- Carries a folding rotor arm on a drone's side beam; turned over for the rear.
- Datum: pivot centre, 31 mm off the beam's flat outer face; u forward, v up.
- On that face: M5 bolts at (u, v) −41, 10; −41, −24; −10, 10; 11, 11; 30, 9; 7, −20. 5 mm dowels at −41, 0 and 35, 0. 22 mm cable hole at 20, −8.
- Pivot: 8 mm pin in 10 mm bushes, always entered from above and kept from turning. Going up, it leans 12° toward the beam and 15.5° forward.
- Arm root: 63.6 mm over its bushes; opens level, 38° forward, to a firm stop on its end face, which then stands 18 mm from the pivot toward the beam; folds 126°.
- Latch lever: 36 mm wide, 25.5 mm inside, on a 6 mm axle parallel to the pivot, 30 mm along the open arm and 59.5 mm across it, on its front side.
- Loads: 343 N of lift 680 mm out; 1.5 kN from the latch.
- Spray; 4,000 yearly.

A leaning pivot over an upright bolting face would need long milling from solid. At 4,000 a year a die casting in A380 gives the angle for nothing, and only bores, holes and jaw faces are cut.

The bracket is a C with two jaws, machined 64.4 mm apart, so the root has 0.8 mm of end play. The lift loads each jaw's bush with 220 N m / 71 mm = 3.1 kN, latch and stop with up to 1.5 kN: 71 MPa on a 10 mm bore. Each plate is 6.8 mm thick, with pockets 2.8 mm deep that leave ribs.

Two ribs join the jaws, and two more form the arm's stop. The base is 6.5 mm thick with countersunk bolts. One dowel hole is close, 5.03 mm; the other is 5.2 and only sets the angle.

The lever's 24 mm knuckle stands on a cored gusset. Both plates have M3 holes beside the pivot for screws that key the pin, so either can be uppermost.

CAD program (build123d, mm):

```python
"""Hinge bracket left. The origin is the pivot's centre; Z runs up the leaning pivot, X out of the jaws and Y forward, so the beam's face leans 12 degrees.
It is drawn in the hinge's frame, with X along the open arm and Y toward the latch, and turned about Z at the end.
Places on the beam are measured from the drone's middle and the beam's; less 257 and 10 they are the brief's u and v."""

import functools
from math import cos, radians, sin, tan
from build123d import *

SIDES = (-1, 1)
DRAFT = 1.5
LEAD_IN = 0.5
CLEAR = {3: 3.4, 4: 4.5, 5: 5.5, 6: 6.4}  # clearance holes, ISO 273
SINK = 11.4  # countersink for ISO 10642 M5
BEAM_Z = 501
FRAME_X = 205
BRACKET_BOLTS = ((216, 20), (216, -14), (247, 20), (268, 21), (287, 19), (264, -10))  # y, and z from the beam's middle, at the front
BRACKET_DOWELS = ((216, 10), (292, 10))
DOWEL_FIT, DOWEL_FREE = 5.03, 5.2  # the first dowel locates in a reamed hole; the second only clocks, to 0.08 degrees
CABLE_WAY = (277, 2)
CABLE_WAY_D = 22
PIVOT = (236, 257, 10)  # x, y, and the front pivot's height over the beam's middle
ARM_SWEEP, ARM_RISE = 38, 15.5
AXLE_D = 6
ROOT_BUTT = 18
ROOT_ROUND = 20
BUSH_D = 10
TAB_EDGE, TAB_SIDES = -48.5, (-24, 36)
BASE_RIBS = ((-5, 0.5, 18.7), (-25, -19.5, 16))  # from jaw to jaw: their sides along the butt face, and their crest from the pivot
JAW_IN, JAW_OUT, BACK_IN, BACK_OUT, BRACKET_END, BRACKET_EDGE, BRACKET_BASE = 32.2, 39, 46, 51, 46, -15, 6.5
BRACKET_ROUND, RIB_H, RIB_FALL, RIB_SLOPE, PIVOT_BOSS = 25, 2.8, 12, 8, 19  # the plates' ribs run out toward the rounded back
PANELS = (((9, -12.3), (38.5, -12.3), (43, -7.8), (43, -5), (9, -5)), ((6, -2.5), (43, -2.5), (43, 4.5), (6, 4.5)), ((8, 7), (43, 7), (43, 38), (35.5, 38)),
          ((1.5, 2.5), (32, 38), (8, 38)), ((-1, 2), (5.3, 38), (1, 38), (-17, 13)), ((-5, -12.3), (-4, 1), (-18, 10.5), (-30, -7), (-23, -12.3)))
BASE_PANELS = (((-19.5, 14.5), (-2.5, 38), (-9, 38), (-23.5, 17.5)), ((-32.3, -5.5), (-20.5, 12), (-25, 15.2), (-37, -2.2)))  # on the longer plate
KEY_SCREWS = ((-7.5, -7.5), (7.5, -7.5))
KEY_BOSS = 8
STOP_FROM, STOP_AT, STOP_T = 34, 8, 5  # two ribs on which the open root butts, both masked from the coat
SEAT_AT, SEAT_D = (24, -33), 100  # the cut that faces both jaws
LEVER_AT = (30, 59.5)
KNUCKLE_R = 7.5
KNUCKLE_HALF = 12
KNUCKLE_CELL = ((6, 51.3), (14, 51.3), (21, 56), (21, 60), (8, 55))  # cores the gusset that ties the knuckle to the base
BASE_CORES = ((-26, 16.5, -32.5), (-37, 1, -32.5), (2.5, 49.5, -7))  # tips of the pins that core the thickest places from the beam's side
LEVER_HALF = 18


def oblong(x0, x1, y0, y1):
    return [(x0, y0), (x1, y0), (x1, y1), (x0, y1)]


def inset(outline, by):
    """The outline with every edge moved inward."""
    points = [Vector(p) for p in outline]
    turn = 1 if sum(a.cross(b).Z for a, b in zip(points, points[1:] + points[:1])) > 0 else -1
    inward = [Vector(0, 0, turn).cross(b - a).normalized() for a, b in zip(points, points[1:] + points[:1])]
    return [p + (inward[k - 1] + inward[k]) * (by / (1 + inward[k - 1].dot(inward[k]))) for k, p in enumerate(points)]


def between(first, second):
    """The flat-sided solid between two outlines with parallel edges."""
    walls = [(first[k - 1], first[k], second[k], second[k - 1]) for k in range(len(first))]
    return Solid(Shell([Face(Wire.make_polygon(corners)) for corners in (first, second, *walls)])).fix()


def prism(outline, start, end, draft=0.0, wall=0.0, on=Plane.XY):
    """The outline, less a wall, drawn from one height to another; draft narrows it on the way."""
    lean = abs(end - start) * tan(radians(draft))
    return between(*([on.from_local_coords((p.X, p.Y, z)) for p in inset(outline, by)] for z, by in ((start, wall), (end, wall + lean))))


def pad(outline, radius, start, end, draft):
    """A drafted prism with round corners."""
    solid = prism(outline, start, end, draft)
    return solid.fillet(radius, [e for e in solid.edges() if e.bounding_box().size.Z > abs(end - start) / 2])


def peg(at, way, d, length, draft=0.0):
    """A pin, boss or hole from a point along a direction; draft narrows it on the way."""
    plane = Plane(origin=at, z_dir=way)
    if draft:
        return Solid.make_cone(d / 2, d / 2 - length * tan(radians(draft)), length, plane)
    return Solid.make_cylinder(d / 2, length, plane)


def turned(profile, on=Plane.XY):
    """A profile of (radius, height) revolved about the plane's normal."""
    return on * Solid.revolve(Face(Wire.make_polygon([(r, 0, z) for r, z in profile])), 360, Axis.Z)


UP, DOWN, ACROSS, AFT = Vector(0, 0, 1), Vector(0, 0, -1), Vector(1, 0, 0), Vector(0, 1, 0)


def hinge_place(side, end):
    """A hinge's frame. The pivot stands square to the open and the folded arm; a rear hinge is a front one turned over."""
    opened = Vector(side * cos(radians(ARM_SWEEP)), -sin(radians(ARM_SWEEP)), 0)
    folded = Vector(0, cos(radians(ARM_RISE)), sin(radians(ARM_RISE)))
    front = Plane(origin=(side * PIVOT[0], -PIVOT[1], PIVOT[2]), x_dir=opened, z_dir=folded.cross(opened)).location
    return Pos(0, 0, BEAM_Z) * Rot(180 if end > 0 else 0, 0, 0) * front


def beam_face():
    """The side beam's outer face in the front left hinge's frame: x forward, y up, z outward."""
    return Plane(hinge_place(-1, -1).inverse() * Plane(origin=(-FRAME_X, 0, BEAM_Z), x_dir=-AFT, z_dir=-ACROSS).location)


def butt_face():
    """The root's end that faces the beam when the arm is open."""
    out = Vector(-beam_face().z_dir.X, -beam_face().z_dir.Y).normalized()
    return Plane(origin=out * ROOT_BUTT, x_dir=out.cross(UP), z_dir=out)


def jaw_room():
    """The room between a bracket's plates, drafted toward the mouth, with the notch in which the lever swings and a lead-in for the root."""
    ends = [[Vector(x, y, s * (JAW_IN - 0.7 + x * tan(radians(1.3)))) for y, s in ((-150, -1), (BACK_IN, -1), (BACK_IN, 1), (-150, 1))] for x in (-130, 130)]
    room = between(*ends)
    room = room.fillet(ROOT_ROUND + 1.5, [e for e in room.edges() if e.length > 250 and e.center().Y > 0])
    notch = [[Vector(x, y, s * (LEVER_HALF + 0.6 + (x - 20) * tan(radians(2.5)))) for y, s in ((30, -1), (BACK_OUT + 0.4, -1), (BACK_OUT + 0.4, 1), (30, 1))] for x in (20, 130)]
    lead_in = prism([(y, s * z) for s in SIDES for y, z in ((BRACKET_EDGE + 7, JAW_IN - 2), (BRACKET_EDGE - 2, JAW_IN + 2), (-150, JAW_IN + 6))[::s]], -130, 130, on=Plane.YZ)
    return room.fuse(between(*notch), lead_in)


def bracket_cable_way():
    face, out = beam_face(), -butt_face().z_dir
    return peg(face.from_local_coords(CABLE_WAY) - out * 5, out, CABLE_WAY_D + 0.5, 20, 3).split(face.offset(BRACKET_BASE), Keep.BOTTOM)


def base_cores():
    return [peg(at, butt_face().z_dir, 3.5, 25, -3) for at in BASE_CORES]


def tab_end():
    face, butt = beam_face(), butt_face()
    return Plane(origin=face.intersect(Axis(butt.from_local_coords((TAB_EDGE, 0)), butt.z_dir)), z_dir=face.z_dir * tan(radians(2)) - butt.x_dir)


@functools.cache
def bracket_casting():
    face = beam_face()
    plan = [(-24, BRACKET_EDGE), (BRACKET_END - 6, BRACKET_EDGE), (BRACKET_END, BRACKET_EDGE + 6), (BRACKET_END, BACK_OUT), (-30, BACK_OUT), (-60, 10)]
    half = ((-40, JAW_OUT), (RIB_FALL, JAW_OUT), (BACK_OUT + 0.1, JAW_OUT - (BACK_OUT - RIB_FALL) * tan(radians(RIB_SLOPE))))
    with BuildPart() as casting:
        add([prism(plan, 0, s * JAW_OUT, 1) for s in SIDES])
        with BuildSketch(Plane.YZ) as section:
            Polygon(*((y, -z) for y, z in half), *reversed(half), align=None)
            fillet(section.vertices().group_by(Axis.X)[-1], BRACKET_ROUND)
        extrude(amount=80, both=True, mode=Mode.INTERSECT)
        add(jaw_room().split(face.offset(BRACKET_BASE), Keep.TOP), mode=Mode.SUBTRACT)
        gusset = [(-8, BACK_OUT - 2), (19.5, BACK_OUT - 2), (22, BACK_OUT + 1.2), (LEVER_AT[0], BACK_OUT + 1.2), (LEVER_AT[0] - 2.6, LEVER_AT[1] + 6.9), (-8, BACK_OUT + 2)]
        for s in SIDES:
            add([prism(gusset, 0, s * KNUCKLE_HALF, DRAFT), peg((*LEVER_AT, 0), UP * s, 2 * KNUCKLE_R, KNUCKLE_HALF, DRAFT)])
        add([pad(KNUCKLE_CELL, 1, s * (KNUCKLE_HALF + 0.5), s * 1.5, 3) for s in SIDES], mode=Mode.SUBTRACT)
        split(bisect_by=face, keep=Keep.TOP)
        add([prism(oblong(s0, s1, -JAW_IN - 2, JAW_IN + 2), crest - ROOT_BUTT, 20, -2, on=butt_face()).split(face.offset(BRACKET_BASE / 2), Keep.TOP) for s0, s1, crest in BASE_RIBS])
        tab = prism(oblong(TAB_EDGE - 3, -12, *TAB_SIDES), 22, -5, 2, on=butt_face())  # for the inner bolts
        add(tab.split(face, Keep.TOP).split(face.offset(BRACKET_BASE), Keep.BOTTOM).split(tab_end(), Keep.BOTTOM))
        ribs = [prism(oblong(STOP_FROM, 46, s * STOP_AT - STOP_T / 2, s * STOP_AT + STOP_T / 2), 0, 12, -3, on=butt_face()) for s in SIDES]
        add([rib.split(Plane(origin=(0, BACK_IN + 1, 0), z_dir=AFT), Keep.BOTTOM).split(face.offset(BRACKET_BASE / 2), Keep.TOP) for rib in ribs])
        for s, panels in ((1, PANELS), (-1, PANELS + BASE_PANELS)):
            bosses = [peg((*at, s * (JAW_OUT + 1)), DOWN * s, d, RIB_H + 2, -6) for at, d in (((0, 0), PIVOT_BOSS), *((at, KEY_BOSS) for at in KEY_SCREWS))]
            add([pad(panel, 1.2, s * (JAW_OUT + 0.5), s * (JAW_OUT - RIB_H), 6).cut(*bosses).solids().sort_by(SortBy.VOLUME)[-1] for panel in panels], mode=Mode.SUBTRACT)
        add([bracket_cable_way(), *base_cores(), *(peg((*LEVER_AT, s * KNUCKLE_HALF), DOWN * s, AXLE_D - 0.8, KNUCKLE_HALF, 2) for s in SIDES)], mode=Mode.SUBTRACT)
    return casting.part


def bracket_turn():
    """From the hinge's frame to the bracket's own, whose X points out of the jaws."""
    return (-butt_face().z_dir).get_angle(ACROSS)


def bush_bore(half):
    """H7, with a lead-in at each end."""
    r = BUSH_D / 2
    return turned([(0, -half), (r + LEAD_IN, -half), (r, LEAD_IN - half), (r, half - LEAD_IN), (r + LEAD_IN, half), (0, half)])


@functools.cache
def bracket_machined():
    face = beam_face()
    with BuildPart() as bracket:
        add(bracket_casting())
        with Locations(SEAT_AT):
            Cylinder(SEAT_D / 2, 2 * JAW_IN, mode=Mode.SUBTRACT)
        add(bush_bore(JAW_OUT), mode=Mode.SUBTRACT)
        with Locations(KEY_SCREWS):
            Hole(1.5)
        with Locations(LEVER_AT):
            Cylinder(AXLE_D / 2, 2 * KNUCKLE_HALF, mode=Mode.SUBTRACT)
        add([peg(face.from_local_coords((*at, -1)), face.z_dir, CLEAR[5], BRACKET_BASE + 1.5) for at in BRACKET_BOLTS], mode=Mode.SUBTRACT)
        add([peg(face.from_local_coords((*at, -1)), face.z_dir, d, BRACKET_BASE + 1.5) for at, d in zip(BRACKET_DOWELS, (DOWEL_FIT, DOWEL_FREE))], mode=Mode.SUBTRACT)
        add([peg(face.from_local_coords((*at, BRACKET_BASE + 0.5)), -face.z_dir, SINK + 1, 4, 45) for at in BRACKET_BOLTS], mode=Mode.SUBTRACT)
    return bracket.part


with BuildPart() as bracket:
    add(bracket_machined().transform_shape(Matrix(Rot(0, 0, bracket_turn()).wrapped.Transformation())))

result = bracket.part
```
